This link swings one gripper finger and carries its drive torque. Measured from the lower pivot, with the link upright, it straddles a housing lobe that is 33.7 mm wide over its bushes and 27.5 mm high; the link swings from 11 degrees inward to 42 outward. A 5.98 mm shaft, 47 mm long, drives it through two M4 screws at 20.25 mm either side of centre. Each has a 2.48 mm pin reaching 4.8 mm past the shaft's axis, and its top stands 6.2 mm out. At 45 mm height, a 5.98 mm pin joins a carrier 15.7 mm wide over its bushes, with an eye of 5.5 mm radius; the pin's clips allow 28.1 mm between them. A parallel link leaves 9 mm of radius round the lower pivot. The upper pivot takes 110 N across the link and 250 N along it. Indoor use, some splashes; 1,200 a year.

The part is a double fork: a 34 mm gap below for the lobe, a 16 mm gap above for the carrier. The lower throat is at 29.7 mm, clear of the lobe through the swing, and a 5.1 mm bridge joins the legs.

Each leg is 6.5 × 7 mm. Just above the lower eye the bending stress is 110 × 38.5 / (2 × 6.5 × 7² / 6) = 40 MPa.

The tighter spot is the shaft joint. Each screw passes 2.5 N m, or at most 420 N at either wall of the 6 mm bore, and the pin bears on under 2 mm of metal. That gives about 100 MPa beside an M4 thread with 1.25 mm walls, so I use 7075.

The lower eye is 13 mm across, which covers the screw's top. The far pin hole stops 5.6 mm from the axis, inside the eye. I mill the profile and the fork from two directions, then ream both bores.

CAD program (build123d, mm):

```python
"""Outer link."""

from build123d import *

LEAD_IN = 0.3
LINK_L = 45
PIVOT_D = 6
LINK_T = 7
LINK_W, FORK_GAP = 47, 34
EAR_W, EAR_GAP = 28, 16
LOW_EYE_D, TOP_EYE_D, EYE_BLEND = 13, 11, 1.5
BRIDGE_LOW, BRIDGE_TOP, BRIDGE_BLEND = 29.7, 34.8, 3.2
SHOULDER_LOW, SHOULDER_TOP, SHOULDER_R, NECK_R = 32, 35.5, 7.5, 3.2
SET_SCREW_Y = (LINK_W + FORK_GAP) / 4
SET_SCREW_D = 4
PIN_HOLE_END = -5.6
CROSS_PIN_D = 2.5
BOTTOM = (Align.CENTER, Align.CENTER, Align.MIN)
TOP = (Align.CENTER, Align.CENTER, Align.MAX)


def revolved(points):
    """A body of revolution about z, from (radius, z) corners."""
    with BuildPart() as body:
        with BuildSketch(Plane.XZ):
            Polygon(*points, align=None)
        revolve(axis=Axis.Z)
    return body.part


def lead_in(d):
    return revolved([(0, 0), (d / 2 + LEAD_IN, 0), (d / 2 - LEAD_IN, -2 * LEAD_IN), (0, -2 * LEAD_IN)])


def cut(tool, plane, points=((0, 0),)):
    """Takes a hole's room out of the part that is being built."""
    add([plane * Pos(*point) * tool for point in points], mode=Mode.SUBTRACT)


def corners_near(sketch, points):
    return [sketch.vertices().sort_by_distance((*point, 0))[0] for point in points]


def fork_outline():
    """A link seen from outside, as (y, length along the link)."""
    low, top = -LOW_EYE_D / 2 - 1, LINK_L + TOP_EYE_D / 2 + 1
    with BuildSketch() as face:
        Polygon((0, BRIDGE_LOW), (FORK_GAP / 2, BRIDGE_LOW), (FORK_GAP / 2, low), (LINK_W / 2, low), (LINK_W / 2, SHOULDER_LOW), (EAR_W / 2, SHOULDER_TOP),
                (EAR_W / 2, top), (EAR_GAP / 2, top), (EAR_GAP / 2, BRIDGE_TOP), (0, BRIDGE_TOP), align=None)
        fillet(corners_near(face, [(FORK_GAP / 2, BRIDGE_LOW), (EAR_GAP / 2, BRIDGE_TOP)]), BRIDGE_BLEND)
        fillet(corners_near(face, [(LINK_W / 2, SHOULDER_LOW)]), SHOULDER_R)
        fillet(corners_near(face, [(EAR_W / 2, SHOULDER_TOP)]), NECK_R)
        mirror(about=Plane.YZ)
    return face.sketch


def link_profile():
    """A link seen along its pivots, as (x, length along the link)."""
    with BuildSketch() as face:
        Rectangle(LINK_T, LINK_L, align=(Align.CENTER, Align.MIN))
        Circle(LOW_EYE_D / 2)
        with Locations((0, LINK_L)):
            Circle(TOP_EYE_D / 2)
        fillet([v for v in face.vertices() if abs(abs(v.X) - LINK_T / 2) < 0.01], EYE_BLEND)
    return face.sketch


def make_inner_link():
    with BuildPart() as link:
        extrude(Plane.XZ * link_profile(), LINK_W, both=True)
        extrude(Plane.YZ * fork_outline(), LOW_EYE_D, both=True, mode=Mode.INTERSECT)
        for z, width in ((0, LINK_W), (LINK_L, EAR_W)):
            with Locations(Pos(0, 0, z) * Rot(90, 0, 0)):
                Cylinder(PIVOT_D / 2, width, mode=Mode.SUBTRACT)
            for s in (-1, 1):
                cut(lead_in(PIVOT_D), Plane((0, s * width / 2, z), z_dir=(0, s, 0)))
    return link.part


with BuildPart() as link:
    add(make_inner_link())
    with Locations(Plane.YZ):
        with GridLocations(2 * SET_SCREW_Y, 0, 2, 1):
            Cylinder(SET_SCREW_D / 2, LOW_EYE_D, align=BOTTOM, mode=Mode.SUBTRACT)
            Cylinder(CROSS_PIN_D / 2, -PIN_HOLE_END, align=TOP, mode=Mode.SUBTRACT)

result = link.part
```
